Under the lower bearing of a drone's lift motor, a cover closes the housing's bore and stops the bearing's outer ring from creeping down. Take the bearing's lower face as datum. The bore is 31.99 mm across, and the floor under the bore lies 7.3 mm below. The motor must seat on its own foot, never on this cover. A 12 mm shaft ends 4 mm below the datum, and its circlip sweeps a circle of 19.2 mm at up to 3,000 rpm. Thrust goes upward into the housing and does not load the cover. It sees heat from the motor and some damp. 12,000 a year.

The cover needs no fastening, because bearing and floor trap it. I make it 7 mm high, which leaves 0.3 mm of play, so the motor still seats on its foot and the outer ring can creep no further than that.

It is a shallow cup, 31.8 mm across, that drops into the bore by hand. Its rim is about 1.9 mm wide and touches only the bearing's outer ring. The 2 mm floor stays 1 mm below the shaft's end, and the hollow, over 27 mm wide, clears the circlip by about 4 mm all round.

Glass-filled nylon stands the motor's heat, and 12,000 a year justify a mould. The rim tapers slightly for release. A flat 0.6 mm deep on its side takes the gate, so the trimmed stub cannot rub in the bore.

The part in build123d (millimetres):

```python
"""Bearing cap. The bearing's lower face, the brief's datum, is at z = 32, and +z points up into the motor."""

from math import radians, tan
from build123d import *

Z = Vector(0, 0, 1)
CUT = Mode.SUBTRACT
PILOT_Z = 25
GATE_FLAT = 0.6  # on the bearing cap's rim: the gate's vestige stays clear of the bore
LOW_BEARING = (32, 32, 42)


def outline(points, plane=Plane.XY, radius=0):
    """A sketch through the points; a third number in a point is that corner's radius."""
    with BuildSketch(plane) as sketch:
        Polygon(*[p[:2] for p in points], align=None)
        for p in points:
            if r := p[2] if len(p) > 2 else radius:
                fillet(sketch.vertices().sort_by_distance((p[0], p[1], 0))[0], r)
    return sketch.sketch


def inset(points, by, radius=0):
    """The outline moved inward, its corner radii kept concentric."""
    count, out = len(points), []
    turn = 1 if sum(points[k - 1][0] * points[k][1] - points[k][0] * points[k - 1][1] for k in range(count)) > 0 else -1
    for k, p in enumerate(points):
        here = Vector(*p[:2])
        a, b = (here - Vector(*points[k - 1][:2])).normalized(), (Vector(*points[(k + 1) % count][:2]) - here).normalized()
        q = here + Z.cross(a + b) * (turn * by / (1 + a.dot(b)))
        r = p[2] if len(p) > 2 else radius
        out.append((q.X, q.Y, r and max(r - by * (1 if a.cross(b).Z * turn > 0 else -1), 0.5)))
    return out


def slab(points, start, end, draft=0, radius=0, mode=Mode.ADD, plane=Plane.XY):
    """An extrusion that narrows from start to end by the draft."""
    first = outline(points, plane.offset(start), radius)
    if not draft:
        return extrude(first, end - start, dir=plane.z_dir, mode=mode)
    return loft([first, outline(inset(points, abs(end - start) * tan(radians(draft)), radius), plane.offset(end))], ruled=True, mode=mode)


def turned(profile, mode=Mode.ADD):
    return revolve(outline(profile, Plane.XZ), Axis.Z, mode=mode)


r, top = LOW_BEARING[0] / 2 - 0.1, LOW_BEARING[1]
with BuildPart() as cap:
    turned([(0, PILOT_Z), (r, PILOT_Z), (r - 0.15, top), (r - 2, top), (r - 2.2, PILOT_Z + 2, 0.6), (0, PILOT_Z + 2)])
    slab([(r - GATE_FLAT, PILOT_Z), (r, PILOT_Z), (r, top), (r - GATE_FLAT - 0.15, top)], -r, r, mode=CUT, plane=Plane.XZ)

result = cap.part
```
